Carry the input shaft of a geared rotary table on the back of its housing. With the housing's face as z = 0, the housing has a seat 40 mm wide, 40.3 mm long and 9 mm deep, and four M5 threads on 49 x 32 mm. The carrier is shifted in that seat by up to 0.3 mm to set the gears' backlash. A 6202 bearing (35 x 11) starts at z = -6.5 and must locate the shaft both ways. A 6904 (37 x 9) starts at z = 13, free to slide on a 2 mm high wave spring and a 1 mm shim. At z = 20.5 follows a 60 mm square motor flange with a 48 H7 bore and four M4 screws on 31 x 51 mm. The pinion pushes sideways with 700 N at z = -13.5, between -10 and 60 °C. The yearly number is 800.

The pinion hangs outside both bearings, so the nearer one should sit as close to it as possible. A foot of 39.95 mm reaches 8.5 mm into the housing and holds the 6202 there.

The block is 6061-T6, milled from square bar. Both bearing seats are bored in one set-up, so they share an axis, and are masked when the rest is anodised.

The 6202's seat is 34.98 mm, a press fit of 0.02 mm at most; at the loose end of the tolerances it has 0.007 mm of play even at 20 °C. At 60 °C the aluminium's greater growth takes about 0.017 mm more, so most units are slack there. A 30 mm throat stops its outer ring on one side, a retaining ring on the other. The seat above is 37.015 mm, with a tolerance of +0.016/0, so that the 6904 slides in every unit, at -10 °C too. There the aluminium shrinks about 0.013 mm more than the bearing: a seat and bearing that are both 37.000 mm would have no play to give, while this seat keeps 0.002 mm at the least. The price is up to 0.042 mm of play at 20 °C and 0.06 mm at 60 °C, of which about two thirds reach the pinion when its push reverses.

The M5 screws pass through 5.8 mm holes, wide enough for the 0.3 mm shift, and their heads are sunk 8 mm. A 47.98 mm collar, 4.5 mm high, centres the motor flange.

The part in CadQuery (millimetres):

```python
"""Bearing block."""

from math import radians, tan
import cadquery as cq

EDGE = 0.3  # broken edges
LEAD_IN = 0.5  # mouths of seats, ends of spigots
FIT = 0.02  # off the shaft of a register
DRILL_POINT = 140
PITCH = {2.5: 0.45, 3: 0.5, 4: 0.7, 5: 0.8, 8: 1.25}
TAP_DRILL = {2.5: 2.05, 3: 2.5, 4: 3.3, 5: 4.2, 8: 6.8}
COUNTERBORE = {3: 6, 4: 7.4, 5: 9.2}
SEAT_D = 40
BLOCK, BLOCK_R, BLOCK_H = 60, 4, 20.5
FOOT_H, FOOT_FIT, COLLAR_H, THROAT_D = 8.5, 0.05, 4.5, 30  # its two spigots, and the bore under the bearings
FRONT_D = 35
FRONT_W = 11
FRONT_AT = -6.5
FRONT_SEAT_D = FRONT_D - 0.02
BEARING_D = 37
BEARING_SEAT_D = BEARING_D + 0.015  # +0.016/0: the bearing still slides at -10 C
BEARING_AT = 13
SPRING_H = 2
SHIM_T = 1  # the spring's steel seat
SHIM_AT = BEARING_AT - SPRING_H - SHIM_T
BORE_CLIP_D, BORE_CLIP_T, CLIP_PLAY = 37, 1.5, 0.1  # DIN 472 groove
BLOCK_SPAN = (49, 32)
BLOCK_M = 5
BLOCK_GRIP = 12.5
BLOCK_HOLE = 5.8
FLANGE_BORE = 48
FLANGE_SPAN = (31, 51)
FLANGE_M = 4
FLANGE_THREAD = 9.5


def corners(x_span, y_span):
    return [(i * x_span / 2, j * y_span / 2) for i, j in ((1, 1), (-1, 1), (-1, -1), (1, -1))]


def drilled_depth(size, thread):
    """The tap drill goes two and a half pitches deeper than the thread."""
    return round(thread + 2.5 * PITCH[size], 1)


def tapped_hole(size, thread, mouth=EDGE):
    """It ends in the drill's point."""
    r, drill_r, depth = size / 2, TAP_DRILL[size] / 2, drilled_depth(size, thread)
    return (
        cq.Workplane("XZ")
        .polyline([
            (0, 0),
            (r + mouth, 0),
            (r, -mouth),
            (r, -thread),
            (drill_r, -thread),
            (drill_r, -depth),
            (0, -depth - drill_r / tan(radians(DRILL_POINT / 2))),
        ])
        .close()
        .revolve(360, (0, 0), (0, 1))
        .val()
    )


BLOCK_HOLES = corners(*BLOCK_SPAN)
FLANGE_HOLES = corners(*FLANGE_SPAN)

top, clip = BLOCK_H + COLLAR_H, FRONT_AT + FRONT_W + BORE_CLIP_T
block = (
    cq.Workplane("XY")
    .box(BLOCK, BLOCK, BLOCK_H, centered=(True, True, False))
    .edges("|Z").fillet(BLOCK_R)
    .faces("|Z").edges().chamfer(EDGE)
)

# spigots for the housing and the motor flange, both bearing seats, groove for DIN 472
foot = cq.Workplane("XY").circle((SEAT_D - FOOT_FIT) / 2).extrude(-FOOT_H).faces("<Z").edges().chamfer(LEAD_IN)
collar = (
    cq.Workplane("XY", origin=(0, 0, BLOCK_H))
    .circle((FLANGE_BORE - FIT) / 2)
    .extrude(COLLAR_H)
    .faces(">Z").edges().chamfer(LEAD_IN)
)
bore = (
    cq.Workplane("XZ")
    .polyline([
        (0, -FOOT_H),
        (THROAT_D / 2, -FOOT_H),
        (THROAT_D / 2, FRONT_AT),
        (FRONT_SEAT_D / 2, FRONT_AT),
        (FRONT_SEAT_D / 2, clip - BORE_CLIP_T - CLIP_PLAY),
        (BORE_CLIP_D / 2, clip - BORE_CLIP_T - CLIP_PLAY),
        (BORE_CLIP_D / 2, clip),
        (FRONT_SEAT_D / 2, clip),
        (FRONT_SEAT_D / 2, SHIM_AT - EDGE),
        (FRONT_SEAT_D / 2 + EDGE, SHIM_AT),
        (BEARING_SEAT_D / 2, SHIM_AT),
        (BEARING_SEAT_D / 2, top - LEAD_IN),
        (BEARING_SEAT_D / 2 + LEAD_IN, top),
        (0, top),
    ])
    .close()
    .revolve(360, (0, 0), (0, 1))
)
block = block.union(foot).union(collar).cut(bore)

# its own screws, in holes wide enough to set the backlash, and the flange's
face = cq.Workplane("XY", origin=(0, 0, BLOCK_H))
tapped = tapped_hole(FLANGE_M, FLANGE_THREAD)
block = (
    block.copyWorkplane(face)
    .pushPoints(BLOCK_HOLES)
    .cboreHole(BLOCK_HOLE, COUNTERBORE[BLOCK_M], BLOCK_H - BLOCK_GRIP)
    .copyWorkplane(face)
    .pushPoints(FLANGE_HOLES)
    .eachpoint(lambda loc: tapped.moved(loc), useLocalCoordinates=True, combine="cut")
)

result = block
```
